One part is to do two jobs in a quadcopter's nose: keep a tilting camera in its slots, and click the front arms open and folded. Datum: the middle of the camera's tilt axis, y rearward, z up, mm.

- Camera: trunnions of 3.0 lie in open slots, ends at x ±9.1. The head is 14.6 wide, its flat top 5.25 above the axis; it must stop when level and at 50° down, where fins on its back come up.
- Body: two bosses for 1.4 screws end at (±6.8, 11.5, 5.3).
- Arms: hinge axes at (±18.5, 16.8), knuckles of 5.6 radius from z 5 to 14. Their grooves face the middle: 55° half angle, 0.5 radius, bottom 5.09 from the axis.
- Hold open arms against 4.7 mN m with a factor of about three, yet let go near 0.5 N at the rotor, 73 out.
- Lamp leads cross above z 12.5.

We need 200,000 a year.

The clicks need springs, and I don't want loose ones. ABS fingers moulded with the cap do it: 6 mm high, tapering from 1.9 to 1.3 mm, so that the bending spreads along them. Each ends in a nose drawn 0.37 mm deeper than its groove, which keeps it pressed in.

At the crest a nose pushes with about 3 N. With 14.3 mm to the root, the stress is 3 × 14.3 / 3.4 = 13 MPa, low enough for ABS to keep its spring. Both fingers grow from one bridge, so their sideways forces cancel there and hardly load the two screws.

The base is a 1 mm plate lying just over the camera head, which makes it the stop at both ends of the tilt. Short legs reach down to 0.1 mm above the trunnions and keep them in their slots without gripping. Two ribs stiffen the plate and run into the bridge with radii. The noses' tops are bevelled, because the arms come down past them.

CAD program (CadQuery, mm):

```python
"""Camera cap. The middle of the tilt axis, from which the brief measures, lies at (0, -55.5, 21) here; the axes point the same way."""

import math
import cadquery as cq

WALL, ROOF, DRAFT = 1.0, 1.2, 0.6
CORNER_R, JOINT_R = 0.5, 0.8  # inside corners: at the roots of walls, and where a rib joins a wall or a boss
SMALL_CLEAR = 1.6
FRONT = dict(hinge=(18.5, -38.7))
NOSE_R, NOSE_HALF, DETENT_AT = 0.5, 55, 4.72  # its tip's radius, half angle and distance from the hinge
FRONT_FINGER, FRONT_FINGER_T, FINGER_BRIDGE = (12.5, -53, -36.2, 32.3), (1.9, 1.3), 2.4  # face's x, root's and tip's y, top; thickness at root and tip
TILT_AT = (0, -55.5, 21)
HEAD_W = 14.6
HEAD_FACE = -6.5
HEAD_GAP = 0.8
TRUNNION_D = 3
CAP_Z = 26.3
CAP_SCREW = (6.8, -44)


def outline(half):
    """A plan that is symmetric about x = 0, from the corners of its +x half, front to rear."""
    return half + [(-x, y) for x, y in half[::-1]]


def detent_nose(face, root, tip):
    """The nose on a finger whose face lies at x = face. Its top is bevelled, for the arm that is pushed down past it."""
    x, y = FRONT["hinge"]
    half = math.radians(NOSE_HALF)
    apex = x - (DETENT_AT + NOSE_R - NOSE_R / math.sin(half))
    back = face - 0.2
    spread = (apex - back) * math.tan(half)
    wedge = (
        cq.Sketch()
        .polygon([(apex, y), (back, y + spread), (back, y - spread), (apex, y)])
        .vertices(">X")
        .fillet(NOSE_R)
        .reset()
    )
    reach = x - DETENT_AT
    bevel = (
        cq.Workplane("XZ", origin=(0, y, 0))
        .polyline([(reach + 0.1, tip - 0.7), (reach - 0.7, tip + 0.1), (reach + 0.1, tip + 0.1)])
        .close()
        .extrude(3, both=True)
    )
    return (
        cq.Workplane("XY", origin=(0, 0, root))
        .placeSketch(wedge)
        .extrude(tip - root, taper=DRAFT)
        .cut(bevel)
    )


(_, y, z), half, (sx, sy) = TILT_AT, HEAD_W / 2 + HEAD_GAP, CAP_SCREW
(face, root, tip, top), (root_t, tip_t) = FRONT_FINGER, FRONT_FINGER_T
plan = outline([
    (half - 0.25, y + HEAD_FACE + 0.6),
    (half - 0.25, y - 1.5),
    (half + ROOF, y - 1.5),
    (half + ROOF, y + 3),
    (half + 0.6, y + 4),
    (half + 0.6, sy + 2.2),
])


def plate(height):
    """The cap's plan, drawn up from its underside."""
    return (
        cq.Workplane("XY", origin=(0, 0, CAP_Z))
        .polyline(plan)
        .close()
        .extrude(height)
        .edges("|Z and <Y")
        .fillet(1)
        .edges("|Z and >Y")
        .fillet(2)
    )


hanging_rib = (
    cq.Workplane("YX", origin=(half + ROOF / 2, y, CAP_Z))
    .rect(3, ROOF)
    .extrude(CAP_Z - (z + TRUNNION_D / 2 + 0.1), taper=DRAFT)
)

# the front arms' detents: two tapered fingers on one bridge, so that their forces cancel
finger_plan = outline([
    (face, root - FINGER_BRIDGE),
    (face, tip),
    (face - tip_t, tip),
    (face - root_t, root),
])
finger_sketch = (
    cq.Sketch()
    .polygon(finger_plan + finger_plan[:1])
    .vertices("<<Y[-2]")
    .fillet(0.9)
    .reset()
    .vertices("<Y")
    .fillet(1.2)
    .reset()
    .vertices(">Y")
    .fillet(0.4)
    .reset()
)
fingers = (
    cq.Workplane("XY", origin=(0, 0, CAP_Z))
    .placeSketch(finger_sketch)
    .extrude(top - CAP_Z, taper=DRAFT)
)
nose = detent_nose(face, CAP_Z, top)

# two ribs cross the bridge; all three run into each other and into the plate with a radius
rib_y0, rib_y1 = y - 3, sy + 1.6
cross_ribs = (
    cq.Workplane("XY", origin=(0, (rib_y0 + rib_y1) / 2, CAP_Z))
    .pushPoints([(sx - 2.6, 0), (2.6 - sx, 0)])
    .rect(1.2, rib_y1 - rib_y0)
    .extrude(WALL + 3, taper=DRAFT)
)
frame = (
    cq.Workplane("XY", origin=(0, root - FINGER_BRIDGE / 2, CAP_Z))
    .rect(2 * face, FINGER_BRIDGE)
    .extrude(top - CAP_Z, taper=DRAFT)
    .union(cross_ribs)
    .edges(cq.selectors.BoxSelector((-sx, y - 1, CAP_Z + 0.7), (sx, root + 1, CAP_Z + WALL + 2.7)))
    .fillet(JOINT_R)
)
ground = cq.Workplane("XY", origin=(0, 0, CAP_Z)).box(200, 200, WALL, centered=(True, True, False))
frame = (
    frame.union(ground)
    .edges(cq.selectors.BoxSelector((-20, -70, CAP_Z + WALL - 0.05), (20, -30, CAP_Z + WALL + 0.05)))
    .fillet(CORNER_R)
    .cut(ground)
    .intersect(plate(top - CAP_Z))
)

screw_holes = (
    cq.Workplane("XY", origin=(0, 0, CAP_Z))
    .pushPoints([(sx, sy), (-sx, sy)])
    .circle(SMALL_CLEAR / 2)
    .extrude(WALL)
)

result = (
    plate(WALL)
    .union(hanging_rib)
    .union(hanging_rib.mirror("YZ"))
    .union(fingers)
    .union(nose)
    .union(nose.mirror("YZ"))
    .union(frame)
    .cut(screw_holes)
)
```
